In a small solenoid air valve, a fixed pole must pull a 5 mm armature and lead exhaust air out through its middle. Measured forward from the rear face of the steel yoke, which is 1.5 mm thick and holds the pole in a 4.5 mm hole, a plastic bore of 5.2 mm surrounds it and the armature's face waits at 13 mm; the lift must be 0.3 mm, set at assembly despite the parts' tolerances. A rubber pad 2.3 mm across, flush in that face, shuts the exhaust when the armature is pulled in, while up to 8 bar stands in front and must not leak along the bore. Behind the yoke, the exhaust enters a 4.3 mm hole that begins 3.4 mm back, with a 4 x 1 O-ring in a 5.8 mm counterbore, centred 2.75 mm back; 160,000 poles are needed a year.

The pole carries magnetic flux and exhaust air, and its position sets the lift. It is turned from 430 stainless steel, which is magnetic and needs no plating against moist air.

A knurl 4.55 mm across is pressed into the yoke's 4.5 mm hole until a gauge shows 0.3 mm of lift. The shoulder stays 0.6 mm clear of the yoke, so the gauge decides the position. The press fit carries 21.2 mm² x 0.8 = 17 N of air.

The pole is 5.14 mm across. An O-ring of 1 mm cord in its 3.6 mm groove is squeezed to 0.8 mm, or 20%. The 4.1 mm foot squeezes the rear ring by 15%.

A rim 1 mm across and 0.06 mm high bites into the pad and seals on a narrow line. The hole is 0.7 mm for the first 2.5 mm and then 1.6 mm. At 0.7 mm throughout, it would be 25 diameters deep.

The part in FreeCAD (millimetres):

```python
"""Core."""

import FreeCAD as App
import Part
from FreeCAD import Vector
from math import radians, tan

LEAD_IN, LEAD_ANGLE = 0.25, 30  # taper on the foot's end, which enters the rear O-ring
LEAD_L = LEAD_IN / tan(radians(LEAD_ANGLE))
SMALL_GROOVE = 1.3  # for O-rings of 1 mm cord
YOKE_T = 1.5
GUIDE_D = 5.2
CORE_D, CORE_L, CORE_RING, CORE_RING_Z = GUIDE_D - 0.06, 12.7, (3.6, 1), 8
CORE_KNURL = (4.55, -0.5, YOKE_T + 0.6)
CORE_FOOT = (4.1, 4.6)
CORE_HOLE, CORE_SEAT_L = 1.6, 2.5
ORIFICE = 0.7
SEAT_D = 1
SEAT_BITE = 0.06


def turned(*outline):
    points = [Vector(r, 0, z) for r, z in outline]
    face = Part.Face(Part.makePolygon(points + points[:1]))
    return face.revolve(Vector(0, 0, 0), Vector(0, 0, 1), 360)


def hole(top, d, depth):
    return Part.makeCylinder(d / 2, depth, Vector(0, 0, top - depth))


def ring_groove(level, ring, width):
    low, high = level - width / 2, level + width / 2
    return turned((ring[0] / 2, low), (ring[0] / 2 + 2, low), (ring[0] / 2 + 2, high), (ring[0] / 2, high))


(knurl, low, high), (foot, long) = CORE_KNURL, CORE_FOOT
core = turned((0, -long), (foot / 2 - LEAD_IN, -long), (foot / 2, LEAD_L - long), (foot / 2, low), (knurl / 2, low), (knurl / 2, high), (CORE_D / 2, high),
              (CORE_D / 2, CORE_L), (SEAT_D / 2, CORE_L), (SEAT_D / 2, CORE_L + SEAT_BITE), (0, CORE_L + SEAT_BITE))
core = core.cut(ring_groove(CORE_RING_Z, CORE_RING, SMALL_GROOVE))
core = core.cut(hole(CORE_L + SEAT_BITE, ORIFICE, CORE_SEAT_L + SEAT_BITE))
core = core.cut(hole(CORE_L - CORE_SEAT_L, CORE_HOLE, 2 * CORE_L))

result = core.removeSplitter()
Part.show(result)
```
